A soft finger bends because one of its faces swells. Please design that face: the layer that closes the water channel.

The finger's body is a silicone ribbon with a modulus of 0.37 MPa, 138 mm long on its inner face and 8.5 mm wide. Measured from the root, the channel runs from 10 to 135 mm. It is 4.2 mm wide, with 2.15 mm of body on each side to bond to. The inner face, 2.45 mm below your layer, cannot stretch. From 21 mm on, the ribbon is moulded to a bend of 38° over 44 mm, with your layer on the hollow side; the inner face there has a radius of 66.3 mm.

Water comes at 0.414 bar. Bent by 110°, the finger must keep at least 1.3 N mm to hold with, and it should last 80 grasps in sea water. Sixty a year.

The bond is loaded at every grasp, so I use the body's own silicone, which cures onto it as one piece. The layer is a plain strip cut from drawn film, 8.5 mm wide. On the hollow side of the bend it needs about 136 mm of length.

Thickness is the one real choice, and I take 0.35 mm. Over the 4.2 mm channel the film then swells to an arc 2.4 times its width and rises 3.6 mm. Water thrust less film pull and body spring leaves 1.5 N mm.

- At 0.25 mm the same balance asks for a stretch of almost nine times, so the film would burst.
- At 0.7 mm it swells so little that nothing is left to hold with at 110°.

The margin on pressure is small: the balance runs out at about 1.5 times the supply. Life is still to be tested.

CAD program (CadQuery, mm):

```python
"""Membrane. The film that roofs the channel; its 0.03 bonding coat merges into it in the cure.

The origin is on the ribbon's inner face, 11 mm from the root; z points to the root, and x to the film."""

from math import cos, radians, sin
import cadquery as cq

FINGER_L, FINGER_W = 138, 8.5
FIBRE_T = 0.15
BODY_T, MEMBRANE_T = 2.3, 0.35
FINGER_T = FIBRE_T + BODY_T + MEMBRANE_T
BOND_X = FIBRE_T + BODY_T  # the face that the membrane is cured to
ROOT_Z = 11  # the ribbon's root, above the origin
CLAMP_SIZE = 20  # a clamp with its middle at the origin's height holds the ribbon flat; the bend starts at its lower edge
SPLAY, SPLAY_L = 38, 44
SPLAY_FROM = ROOT_Z + CLAMP_SIZE / 2
SPLAY_R = SPLAY_L / radians(SPLAY)


def point(s, x=0):
    """The (x, z) of a point at s from the ribbon's root and x above its inner face."""
    before = min(s, SPLAY_FROM)
    run = min(s - before, SPLAY_L)
    past = s - before - run
    angle = radians(SPLAY * run / SPLAY_L)
    return (
        SPLAY_R - (SPLAY_R - x) * cos(angle) + past * sin(angle),
        ROOT_Z - before - (SPLAY_R - x) * sin(angle) - past * cos(angle),
    )


def strip(width, inner, outer, start=0, end=FINGER_L):
    """A layer that follows the ribbon between two heights above its inner face."""
    middle = SPLAY_FROM + SPLAY_L / 2
    straight = SPLAY_FROM + SPLAY_L
    return (
        cq.Workplane("XZ")
        .moveTo(*point(start, inner))
        .lineTo(*point(SPLAY_FROM, inner))
        .threePointArc(point(middle, inner), point(straight, inner))
        .lineTo(*point(end, inner))
        .lineTo(*point(end, outer))
        .lineTo(*point(straight, outer))
        .threePointArc(point(middle, outer), point(SPLAY_FROM, outer))
        .lineTo(*point(start, outer))
        .close()
        .extrude(width / 2, both=True)
    )


result = strip(FINGER_W, BOND_X, FINGER_T)
```
